In a small quadcopter the flight boards stand on four M3 posts that must not pass motor vibration to the gyro. This part holds one post. Heights are in mm from the top of the plate it sits in.

- The plate is 2 mm thick with a 6 mm hole; the part goes in by hand from above and stays.
- The post is an M3 x 20 button screw, pushed up from below. Its head is 5.7 across and 1.65 high.
- A second plate lies at -8. The screw's head must stay at least 2 mm above it.
- Round the axis, between the plates, there is room to a radius of 4.4.
- On top go boards and a spacer, 8.2 high in all, then a 4 mm locknut that needs half a millimetre of screw beyond it. Boards sit at least 2.5 above the plate.
- Service is from -10 to 40 °C.

Make 8,000 a year.

Silicone of 50 Shore A isolates the post and stays soft at -10 °C. The heights follow from the screw. Its head seats 4 mm below the plate's top, so its tip stands at 16 mm. A 1.8 mm flange and a 1.2 mm boss lift the boards to 3 mm. With 8.2 mm of boards and 4.5 mm for the nut, 0.3 mm is left over. Below, the head ends 2.35 mm above the second plate.

The neck is 6.4 mm, squeezed in the 6 mm hole. Under it the stem swells to 7.2 mm and keeps the part in; its tip is tapered to 5.8 mm so that it finds the hole. The 2.5 mm bore grips the thread to its root. The 4.8 mm pocket, 1.5 mm deep, stretches over the head and still clears the 4.4 mm radius.

It is compression-moulded with the parting under the flange, and the barbed stem is stripped out of the lower half, which rubber allows.

The part in build123d (millimetres):

```python
"""Grommet. Buttons into the upper main plate and holds a stack screw clear of the carbon."""

from build123d import *

M3, M3_PITCH = 3, 0.5
M3_CORE = M3 - M3_PITCH
PLATE_T = 2
GROMMET_HOLE_D = 6
FLANGE_D, FLANGE_H = 8.6, 1.8
BOSS_D, BOSS_H = 6.3, 1.2
NECK_D = GROMMET_HOLE_D + 0.4  # squeezed in the plate
STEM_D, STEM_L = 7.2, 5.5
STEM_LEAD_IN, STEM_LEAD_L, STEM_LEAD_R = 0.7, 1.5, 2
GROMMET_BORE = M3_CORE  # grips the post down to the root of its thread
HEAD_POCKET_D, HEAD_POCKET_DEPTH = 4.8, 1.5
GROMMET_EDGE_R = 0.3


def nearest(sketch, points):
    return [sketch.vertices().sort_by_distance((*point, 0))[0] for point in points]


def rounded(corners):
    """A polygon with a radius of its own at each corner."""
    with BuildSketch() as shape:
        with BuildLine():
            Polyline([corner[:2] for corner in corners], close=True)
        make_face()
        for x, y, radius in corners:
            if radius:
                fillet(nearest(shape, [(x, y)]), radius)
    return shape.sketch


top, seat = FLANGE_H + BOSS_H, HEAD_POCKET_DEPTH - STEM_L
section = rounded([
    (GROMMET_BORE / 2, top, GROMMET_EDGE_R), (GROMMET_BORE / 2, seat, GROMMET_EDGE_R), (HEAD_POCKET_D / 2, seat, 0), (HEAD_POCKET_D / 2, -STEM_L, 0),
    (STEM_D / 2 - STEM_LEAD_IN, -STEM_L, 0), (STEM_D / 2, STEM_LEAD_L - STEM_L, STEM_LEAD_R), (STEM_D / 2, -PLATE_T, GROMMET_EDGE_R),
    (NECK_D / 2, -PLATE_T, 0), (NECK_D / 2, 0, 0), (FLANGE_D / 2, 0, 0), (FLANGE_D / 2, FLANGE_H, GROMMET_EDGE_R),
    (BOSS_D / 2, FLANGE_H, 0), (BOSS_D / 2, top, GROMMET_EDGE_R)])
with BuildPart() as grommet:
    with BuildSketch(Plane.XZ):
        add(section)
    revolve(axis=Axis.Z)

result = grommet.part
```
